The piston works in a cylinder of 70 mm bore with oil on its rod side only, at up to 377 bar; behind it is air. It pulls the rod with up to 85 kN.

Datum is the rod's shoulder, Ø45, against which the piston's oil-side face rests. Beyond it the rod has a plain land for a Ø36 bore, 18 long, with an O-ring, and then an M33×2 stud, 34 long, of which 28 is thread.

Use the stock seal, 70 by 60 by 8, and split guide rings 9.7 wide on a 67 mm seat. Steel must never rub the honed bore. It has to be tightened and undone from the air side. One in each robot, so 300 a year.

The rod's end fixes the length: 18 + 34 = 52 mm. The piston is turned from C45 in one piece.

The seal sits in the middle, in a groove of Ø60, with a guide ring on each side. Setting the rings far apart steadies the piston against tilting. The steel between them is Ø69.6, so it stays 0.2 clear of the bore all round.

Inside, a plain bore of Ø36 comes first from the oil side. The rod's O-ring seals there, so oil can't creep along the thread behind it. The O-ring, a 3 mm cord in a groove 2.4 deep, stands 0.6 proud. A 0.6 chamfer at 45° is no deeper than that, so its edge can cut the ring as the piston is screwed on. The bore's mouth therefore has a smooth lead-in at 20° to the axis, 1 deep and 2.7 long. It opens to Ø38, which clears the ring by 0.4 all round and still lets the face rest on the Ø45 shoulder. The M33×2 thread carries more than the rod's pull, since oil also gets between piston and shoulder, in as far as the O-ring: π/4 × (70² − 36²) × 37.7 is about 107,000 N, and 107,000 / (π × 33 × 28 × 0.5) is about 74 MPa in shear.

Two 6 mm holes on a 50 circle in the air-side face take a pin spanner. They are 8 deep and stay well short of the seal.

The part in CadQuery (millimetres):

```python
"""Piston. Its axis is z; the oil-side face, on the rod's shoulder, lies at z = 386 and the air-side face at z = 334."""

import math
import cadquery as cq

LEAD_IN, SEAL_LEAD = 0.6, 20  # a chamfer; the angle of a lead-in that a seal passes
STUD = 33
STUD_LENGTH = 34
STUD_CHAMFER = 1.5
CYLINDER_BORE = 70
PISTON_AT = 386
ROD_LAND = 36
PISTON_D = CYLINDER_BORE - 0.4
GUIDE_RING, PISTON_SEAL = (CYLINDER_BORE - 3, 10), (CYLINDER_BORE - 10, 8)  # (d, length); the piston rides on two rings, and its steel stays clear of the bore
END_LAND, SEAL_LAND = 4, 8
PISTON_LENGTH = 2 * (END_LAND + GUIDE_RING[1] + SEAL_LAND) + PISTON_SEAL[1]
PISTON_START = PISTON_AT - PISTON_LENGTH
PIN_CIRCLE, PIN_D, PIN_DEPTH = 50, 6, 8  # holes for a pin spanner

piston = (
    cq.Workplane("XY", origin=(0, 0, PISTON_START))
    .circle(PISTON_D / 2)
    .extrude(PISTON_LENGTH)
    .faces("<Z or >Z")
    .edges()
    .chamfer(LEAD_IN)
)

# grooves for the guide rings and the seal
for z, (d, length) in (
    (PISTON_START + END_LAND, GUIDE_RING),
    (PISTON_START + (PISTON_LENGTH - PISTON_SEAL[1]) / 2, PISTON_SEAL),
    (PISTON_AT - END_LAND - GUIDE_RING[1], GUIDE_RING),
):
    groove = cq.Workplane("XY", origin=(0, 0, z)).circle(CYLINDER_BORE / 2 + 1).circle(d / 2).extrude(length)
    piston = piston.cut(groove)

# thread for the stud, then the rod's land
lead = 1  # the rod's O-ring enters over the lead-in
thread_end = PISTON_START + STUD_LENGTH
bore = (
    cq.Workplane("XZ")
    .polyline([
        (0, PISTON_START),
        (STUD / 2 + STUD_CHAMFER, PISTON_START),
        (STUD / 2, PISTON_START + STUD_CHAMFER),
        (STUD / 2, thread_end - STUD_CHAMFER),
        (ROD_LAND / 2, thread_end),
        (ROD_LAND / 2, PISTON_AT - lead / math.tan(math.radians(SEAL_LEAD))),
        (ROD_LAND / 2 + lead, PISTON_AT),
        (0, PISTON_AT),
    ])
    .close()
    .revolve(360, (0, 0, 0), (0, 1, 0))
)

pin_holes = (
    cq.Workplane("XY", origin=(0, 0, PISTON_START))
    .pushPoints([(0, PIN_CIRCLE / 2), (0, -PIN_CIRCLE / 2)])
    .circle(PIN_D / 2)
    .extrude(PIN_DEPTH)
)

result = piston.cut(bore).cut(pin_holes)
```
